- Purpose: take the thrust of a turning terminal screw, so that its tip does not dig into a copper tongue. It must stay with the screw when the terminal is opened.
- Datum: front face of the tongue, on the screw axis.
- Screw: M6, flat tip 4.6 across, 16 long under a 10 mm head.
- Tongue: 11.6 wide, with a hollow 8.1 x 4.1 and 0.8 deep right under the tip, the long way across the tongue.
- A steel cage surrounds the tongue, 12 wide inside. With the terminal open, its top leaves 1.4 above the tongue. It reaches 6 from the axis along the tongue and slides 10 toward the head; its outer top starts at 5.45.
- A housing wall stands 7.7 from the axis, beyond the cage's inner end.
- Thrust: 3 kN at 2.5 N m.
- 200,000 a year.

Only 1.4 is free between tongue and cage, so the foot is 1 mm thick. To stay with the screw, the strip turns up past the end of the cage and back over it, a C with a 6.3 eye under the screw's head. The upright clears the cage by 0.6 and the housing wall by 0.1.

The eye's underside is 15.9 above the tongue. The cage's top reaches 15.45 at full travel, so they never meet.

The foot has to bridge the 4.1 hollow under a 4.6 tip. Soft steel would be pressed into it, so I use C45, hardened after bending and then zinc plated. The bridge is the part's tightest point and must be proved at full torque.

A progressive die pierces, cuts and bends it, with a 1.5 inside radius. At 8.8 wide it spans the 8.1 length of the hollow and still passes freely through the cage.

The part in CadQuery (millimetres):

```python
"""Thrust pad."""

import cadquery as cq

SCREW_L = 16
PAD_T, PAD_R, PAD_W, PAD_EYE = 1, 1.5, 8.8, 6.3
PAD_PATH = [(5.5, PAD_T / 2), (-7.1, PAD_T / 2), (-7.1, SCREW_L + 0.4), (5.5, SCREW_L + 0.4)]


def block(offset, radius):
    """The block inside the bent strip's middle line, grown by offset, with its back corners rounded."""
    (front, bottom), (back, top) = PAD_PATH[0], PAD_PATH[2]
    return (
        cq.Workplane("YZ")
        .moveTo(back - offset, bottom - offset)
        .lineTo(front, bottom - offset)
        .lineTo(front, top + offset)
        .lineTo(back - offset, top + offset)
        .close()
        .extrude(PAD_W / 2, both=True)
        .edges("|X and <Y")
        .fillet(radius)
    )


pad = block(PAD_T / 2, PAD_R + PAD_T).cut(block(-PAD_T / 2, PAD_R))

# The eye goes through the upper leg only
eye = (
    cq.Workplane("XY", origin=(0, 0, PAD_PATH[-1][1] - PAD_T))
    .circle(PAD_EYE / 2)
    .extrude(2 * PAD_T)
)

result = pad.cut(eye)
```
